A small refrigeration compressor sits on four rubber grommets so that its shaking stays out of the cabinet. Inside each grommet we need a spacer that takes the nut's clamping force, so the rubber is never squeezed by it.

From the steel base upward: the grommet is 18 mm high with a 9 mm bore. An M6 stud rises through its middle and stands 28 mm above the base. On top come a washer, 18 mm across with a 6.4 mm bore and 1.6 mm thick, and an M6 lock nut.

The nut may clamp with up to 4 kN. The compressor must be free to move a little, yet stay captive under the washer. Warm and occasionally damp. 48,000 a year.

This is a plain length of steel tube, sawn and zinc plated.

Length is the size that matters. At 19 mm it stands 1 mm above the grommet, so the washer lands on steel and the rubber keeps 1 mm of freedom below it.

The outside is 8.5 mm, which leaves 0.25 mm all round in the grommet's bore. The 6.5 mm bore drops over the M6 stud by hand. That makes the wall 1 mm and the section 23.6 mm². At 4 kN the stress is 170 MPa, under the 235 MPa yield of S235.

The ends are cut square and need no further shape.

CAD program (OpenSCAD, mm):

```openscad
// Mount sleeve. Takes the nut, and leaves the grommet free.

$fn = 96;

MOUNT_H = 18;
MOUNT_SLEEVE = [8.5, MOUNT_H + 1, 6.5];  // outer diameter, length, bore

eps = 0.01;


module rod(d, length, bore = 0) {
    difference() {
        cylinder(d = d, h = length);
        if (bore > 0)
            translate([0, 0, -eps])
                cylinder(d = bore, h = length + 2 * eps);
    }
}


rod(MOUNT_SLEEVE[0], MOUNT_SLEEVE[1], MOUNT_SLEEVE[2]);
```
